We need a cover for an unused window in a rack panel, one per unit, 2,000 a year. It must be removable and leave nothing behind on the floor.

Measure from the panel's front face and the top of the floor. The panel is 1.5 mm thick. Its window is 170 mm wide and 21 mm high, with its lower edge 4.5 mm above the floor; the strip below it stays. The floor is 1.5 mm thick, with two tapped M3 holes 15 mm behind the face, 60 mm each side of the window's middle. The screws are 4 mm long, go in from above on 1 mm washers, and may not stand out below.

The cover's face should be flush with the panel, with gaps of 1 mm at most. Someone may push on it with 100 N. Indoor use, white like the panel.

The strip below the window blocks a plain angle: its upright can't be in the window while its foot lies on the floor. So the upright stands behind the panel, 3 mm from the front face, and its top is hemmed forward and down to form the visible face.

That face is 169 x 20 mm, which leaves a 0.5 mm seam for coat and scatter. The hem's round top opens that seam to 2.75 mm in front, a miss. Pressed shut, the hem would still leave 0.5 + 1.5 = 2 mm. So the face must become a separate flat plate of the same size and 1.5 mm thick, plug welded from behind to a plain upright before coating. The upright then stands 1.5 mm further forward, which the slots allow.

I laser cut it from 1.5 mm DC01, fold, tumble and powder coat it. With the washer and floor, a 1.5 mm foot uses up the 4 mm screw exactly.

Slots 3.4 mm wide with 6 mm of travel let the face be set flush. Pushing one end loads a screw with 100 x 144.5 / 120 = 120 N. At 0.5 N·m an M3 clamps with about 0.5 / (0.2 x 0.003) = 830 N, so friction holds some 160 N.

The model, in CadQuery:

```python
"""Blanking plate. The origin is on top of the floor, 3 mm behind the panel's front face, at the window's middle;
WINDOW_Z alone is measured from the floor's underside."""

import cadquery as cq

T, BEND_R = 1.5, 1.3
CORNER_R, SMALL_R = 1.5, 0.5
WINDOW_Z = 16.5
WINDOW = (170, 21)
SLOT_Y = 12
SLOT_TRAVEL = 6
FOOT = 22
SEAM = 0.5  # the hairline round it leaves room for coat and scatter
HEM_R, BLANK_SCREW_X, BLANK_SLOT_W = 0.75, 60, 3.4
BLANK_Y = T + 2 * HEM_R  # front of the angle
SIDES = (-1, 1)


def pair(x, y):
    return [(-x, y), (x, y)]


low, high = (WINDOW_Z + s * (WINDOW[1] / 2 - SEAM) - T for s in SIDES)
hem_z = high - HEM_R - T
bend = BEND_R + T

blank = (
    cq.Workplane("YZ")
    .moveTo(FOOT, 0)
    .lineTo(bend, 0)
    .tangentArcPoint((0, bend), relative=False)
    .lineTo(0, hem_z)
    .tangentArcPoint((-2 * HEM_R, hem_z), relative=False)
    .lineTo(-2 * HEM_R, low)
    .lineTo(-BLANK_Y, low)
    .lineTo(-BLANK_Y, hem_z)
    .tangentArcPoint((T, hem_z), relative=False)
    .lineTo(T, bend)
    .tangentArcPoint((bend, T), relative=False)
    .lineTo(FOOT, T)
    .close()
    .extrude(WINDOW[0] / 2 - SEAM, both=True)
)
blank = blank.edges("|Z").edges(">Y").fillet(CORNER_R)
blank = blank.edges("|Y").edges("<Y").fillet(SMALL_R)

slots = (
    cq.Workplane("XY")
    .pushPoints(pair(BLANK_SCREW_X, SLOT_Y))
    .slot2D(SLOT_TRAVEL + BLANK_SLOT_W, BLANK_SLOT_W, 90)
    .extrude(T)
)

result = blank.cut(slots)
```
